- Small knife for cutting the foil under a bottle's lip; it folds into a corkscrew's handle.
- Datum: its pivot (0, 0), X away from the handle's middle, Y toward the handle's back; mm, knife shut.
- Turns on a 3.0 rivet body in a 2.4 slot.
- The handle's back edge passes through (0, 5), (-22, 14.2) and (-39.5, 17.9). The tip must stay under it, yet a thumbnail must reach the knife.
- A fixed 3.0 pin at (-12.6, 6.3) is there to stop the shut knife.
- A spring presses with about 45 N on a face 3.0 from the pivot, lying at -30°, and ends at (1.1, -4.1). It must hold the knife shut and open; its end may serve as the stop after half a turn.
- Cutting load about 20 N near the tip.
- Wet use, 300,000 a year.

An edge that meets foil and glass has to be hard and must not rust, so the blade is 420 at 53 HRC. It is blanked, drilled and nicked while soft, then hardened and ground to 2.3 mm, 0.1 mm less than the slot.

The tip lies 1.4 mm under the handle's back, while the spine rises 3.4 mm above it, where a crescent nick takes the thumbnail.

The sharp edge is 25 mm long. Behind it the heel is set back 1.2 mm and left blunt; it lands on the fixed pin, so the edge never strikes the spring.

The tang is nearly square. Its corners lift the spring by 1.5 mm between shut and open, which makes the snap. After half a turn an undercut shoulder meets the spring's end. The open flat rises about 0.3 mm toward its corner, so the spring drives the knife on to that stop.

The sides are ground at 5.5° each and the edge honed at 20° each.

CAD program (FreeCAD, mm):

```python
"""Blade."""

from math import radians, tan
import FreeCAD as App
import Part
from FreeCAD import Vector

EYE_D = 3.1
TANG_T = 2.3
SHOULDER, SPINE_CREST, SPINE_R = Vector(0.3, 6.9, 0), Vector(-22, 17.7, 0), 100
BLADE_TIP, EDGE_ANGLE, EDGE_L, BLADE_W = Vector(-39.5, 16.4, 0), -20, 33.6, 8  # tip and edge lie inside the handle
GRIND_ANGLE, HONE_ANGLE, LAND = 5.5, 20, 0.5  # flat grind up to the spine; honed edge
HONE_L, CHOIL = 26, 1.2  # the heel behind it is set back, and stays blunt
PLUNGE_FOOT, PLUNGE_ANGLE = 0.8, 35  # the slope from the ground face up to the tang
CAM_ANGLE, CAM_H, CAM_L, CAM_CORNER_R = -30, 3, 3.7, 0.7  # square tang
CAM_STOP, STOP_KNEE = 3, (-2.7, 4.7)  # the shoulder's undercut foot: half a turn brings it against the fitted spring's end
CAM_RELIEF = 0.4  # the shut flat falls away from its corner, so that the spring holds the blade on the pin even when its face tilts a little, as it does while the corkscrew's worm is swung out
CAM_RISE = 0.25  # the open flat rises to its corner, so that the spring drives the blade on to its stop
NICK_AT = Vector(16.2, 5.2, 0.1)  # its root: along the edge, from the edge, above the edge
NICK_TILT, NICK_D, NICK_W = 27, 28, 3

Z = Vector(0, 0, 1)
EDGE = App.Placement(BLADE_TIP, App.Rotation(Z, EDGE_ANGLE))  # X along the blade's edge, Y toward its spine
NICK = EDGE * App.Placement(NICK_AT, App.Rotation(Vector(1, 0, 0), -90 - NICK_TILT))  # the nick's steep wall


def round_corners(body, *corners):
    for point, radius in corners:
        edge = min(body.Edges, key=lambda e: e.CenterOfMass.distanceToPoint(point))
        body = body.makeFillet(radius, [edge])
    return body


def make_spine():
    chord = SPINE_CREST - SHOULDER
    sagitta = SPINE_R - (SPINE_R**2 - (chord.Length / 2)**2)**0.5
    outward = Vector(chord.y, -chord.x, 0).normalize()
    back = Part.Arc(SHOULDER, (SHOULDER + SPINE_CREST) * 0.5 + outward * sagitta, SPINE_CREST).toShape()

    # the front arc leaves the crest tangent to the back one
    tangent = Z.cross(SPINE_CREST - back.Curve.Center).normalize()
    chord = BLADE_TIP - SPINE_CREST
    half = chord.Length / 2
    along = chord.normalize()
    bisector = tangent + along
    middle = SPINE_CREST + bisector * (half / bisector.dot(along))
    front = Part.Arc(SPINE_CREST, middle, BLADE_TIP).toShape()
    return [back, front]


def make_blank():
    heel = [EDGE.multVec(Vector(x, y, 0)) for x, y in ((HONE_L - CHOIL, 0), (HONE_L, CHOIL), (EDGE_L + 1, CHOIL))]
    cam_turn = App.Rotation(Z, CAM_ANGLE)
    cam = [cam_turn.multVec(Vector(x, y, 0)) for x, y in (
        (-CAM_H, CAM_RELIEF - CAM_H), (CAM_L, -CAM_H), (CAM_L, CAM_H + CAM_RISE / 2), (-CAM_STOP, CAM_H - CAM_RISE), STOP_KNEE)]
    outline = Part.Wire(make_spine() + Part.makePolygon([BLADE_TIP] + heel + cam + [SHOULDER]).Edges)
    blank = Part.Face(outline).extrude(Vector(0, 0, TANG_T)).translated(Vector(0, 0, -TANG_T / 2))
    blank = blank.cut(Part.makeCylinder(EYE_D / 2, TANG_T + 2, Vector(0, 0, -TANG_T / 2 - 1)))
    return round_corners(
        blank, (heel[1], 1.2), (cam[0], 1), (cam[1], CAM_CORNER_R), (cam[2], CAM_CORNER_R), (cam[3], 0.5), (SHOULDER, 0.4))


def cut_both_sides(body, profile, sweep):
    """Profile and sweep are given in the frame of the blade's edge."""
    points = [EDGE.multVec(Vector(*point)) for point in profile]
    tool = Part.Face(Part.makePolygon(points + points[:1])).extrude(EDGE.Rotation.multVec(sweep))
    return body.cut(tool).cut(tool.mirror(Vector(0, 0, 0), Z))


blade = make_blank()

for length, rise, angle in ((EDGE_L, LAND / 2, GRIND_ANGLE), (HONE_L, 0, HONE_ANGLE)):
    slope = tan(radians(angle))
    grind = [(length, -1, rise - slope), (length, BLADE_W, rise + BLADE_W * slope), (length, BLADE_W, BLADE_W), (length, -1, BLADE_W)]
    blade = cut_both_sides(blade, grind, Vector(-length - 1, 0, 0))

top = PLUNGE_FOOT + tan(radians(PLUNGE_ANGLE))
plunge = [(EDGE_L, -0.5, PLUNGE_FOOT), (EDGE_L + 1, -0.5, top), (EDGE_L, -0.5, top)]
blade = cut_both_sides(blade, plunge, Vector(0, BLADE_W + 1, 0))

nick = Part.makeCylinder(
    NICK_D / 2, NICK_W, NICK.multVec(Vector(0, -NICK_D / 2, 0)), NICK.Rotation.multVec(Vector(0, 0, -1)))
result = blade.cut(nick).removeSplitter()
Part.show(result)
```
